A serving robot stands on this base: 53 kg above it, and a 130 N side force 870 mm up. Indoors; 200 a year.

Datum: centre of the top face, x right, y rearward, mm.
- Levelling screws M12: (±394, ±294).
- Column at (124, −33): eight M10 on a 180 circle from 0°; two 6 mm dowels on it at 22.5° and 202.5°.
- Electrics and covers, M5: (−8, 4), (256, 4), (−8, −86), (256, −86), (64, 138), (184, 138), (−22, 67), (270, 67). M6: (−22, −149), (270, −149). Earth M4: (49, 87).
- Feeder at (−240, 104), turned −30°. In its axes: M4 at (±80, −45); M5 screws from below at (−68, 20), (66, 4), (0, −46).
- 25 mm cable ways: (209, 82), (−198, 178).
- Finger-safe air outlet round (124, −193).
- At least 40 kg must lie at this level; room 900 x 700.

The brief wants a stiff floor for many screws and 40 kg of low weight. One steel plate gives both. At 820 x 620 x 12.7 mm it weighs 0.82 × 0.62 × 0.0127 × 7,850 = 51 kg, and it reaches 16 mm past the centres of the levelling screws.

The thickness also suits the threads: M12 engages just over one diameter and M10 1.27, so nothing needs a nut underneath. The two column dowels sit in blind holes 8 mm deep and can't be pushed through. Only the three feeder posts have clearance holes, since their screws come from below.

The outline, cable ways and air slots are laser-cut. The other holes are drilled, tapped or reamed in a jig, which keeps the pattern the same on each plate. The outlet is six slots, 56 x 11 mm, too narrow for a finger.

CAD program (OpenSCAD, mm):

```openscad
// Deck.

$fn = 96;

FEEDER_X = -364;
FEEDER_Y = 137;
FEEDER_TURN = -30;
PEDESTAL_Y = -8;
DECK_AT = [-124, 33];
DECK_L = 820;
DECK_W = 620;
PLATE = 12.7;
FOOT_INSET = 16;
COLUMN_BOLTS = 180;
COLUMN_PIN_TURN = 22.5;
GROMMET_D = 25;
TRAY_X = 116;
PANEL_Y = 155;
DECK_EARTH_AT = [-75, 120];
BLOCK_AT = [146, -108];
FEED_POSTS = [[-68, 20], [66, 4], [0, -46]];
FEEDER_LUGS = [80, -45];

M5_CLEARANCE = 5.5;
DRILL_POINT = 0.3;  // of the diameter, at 118 degrees

TRAY_FOOT = [45, 16];
PANEL_FOOT = [60, 16];

PIN_D = 6;
PIN_DEPTH = 8;
PIN_DRILL_D = 5.8;
PIN_DRILL_DEPTH = PIN_DEPTH + 0.6;

eps = 0.01;

function circle_spots(d, count, start = 0) =
    [for (k = [0 : count - 1]) d / 2 * [cos(start + 360 * k / count), sin(start + 360 * k / count)]];

function corners_of(u, v) = [for (a = [-1, 1], b = [-1, 1]) [a * u, b * v]];

module holes(d, spots) {
    for (spot = spots) translate(spot) circle(d = d);
}

module on_deck() {
    translate([-DECK_AT[0], -DECK_AT[1], 0]) children();
}

module pedestal() {
    translate([0, PEDESTAL_Y]) children();
}

module feeder() {
    translate([FEEDER_X, FEEDER_Y]) rotate(FEEDER_TURN) children();
}

module slot(length, width) {
    hull()
        for (side = [-1, 1])
            translate([0, side * (length - width) / 2]) circle(d = width);
}

// Reamed blind and 0.02 tight: a dowel is pressed to the bottom.
module pin_seat() {
    r = (PIN_D - 0.02) / 2;
    drill_r = PIN_DRILL_D / 2;
    rotate_extrude()
        polygon([
            [0, eps],
            [r, eps],
            [r, -PIN_DEPTH],
            [drill_r, -PIN_DEPTH],
            [drill_r, -PIN_DRILL_DEPTH],
            [0, -PIN_DRILL_DEPTH - DRILL_POINT * PIN_DRILL_D]
        ]);
}

module deck_ports() {
    // the feeder's cables run under the deck
    feeder() holes(GROMMET_D, [[0, 85]]);
    holes(GROMMET_D, [[85, 115]]);
}

module air_outlets() {
    // air outlets, too narrow for a finger
    for (k = [0 : 5])
        translate([24 * (k - 2.5), -160]) slot(56, 11);
}

module deck_holes() {
    // column
    holes(10, circle_spots(COLUMN_BOLTS, 8));

    // trays, rear panel and earth
    pedestal() holes(5, corners_of(TRAY_X + TRAY_FOOT[1], TRAY_FOOT[0]));
    holes(5, [for (side = [-1, 1]) [side * PANEL_FOOT[0], PANEL_Y + PANEL_FOOT[1]]]);
    holes(4, [DECK_EARTH_AT]);

    // front and back blocks
    pedestal() {
        holes(6, [for (side = [-1, 1]) [side * BLOCK_AT[0], BLOCK_AT[1]]]);
        holes(5, [for (side = [-1, 1]) [side * BLOCK_AT[0], -BLOCK_AT[1]]]);
    }

    // feeder lugs and posts
    feeder() {
        holes(4, [for (side = [-1, 1]) [side * FEEDER_LUGS[0], FEEDER_LUGS[1]]]);
        holes(M5_CLEARANCE, FEED_POSTS);
    }
}

module deck() {
    difference() {
        translate([0, 0, -PLATE])
            linear_extrude(height = PLATE)
                difference() {
                    offset(r = 1) square([DECK_L - 2, DECK_W - 2], center = true);
                    holes(12, corners_of(DECK_L / 2 - FOOT_INSET, DECK_W / 2 - FOOT_INSET));
                    on_deck() {
                        deck_ports();
                        air_outlets();
                        deck_holes();
                    }
                }
        on_deck()
            for (spot = circle_spots(COLUMN_BOLTS, 2, COLUMN_PIN_TURN))
                translate([spot[0], spot[1], 0]) pin_seat();
    }
}

deck();
```
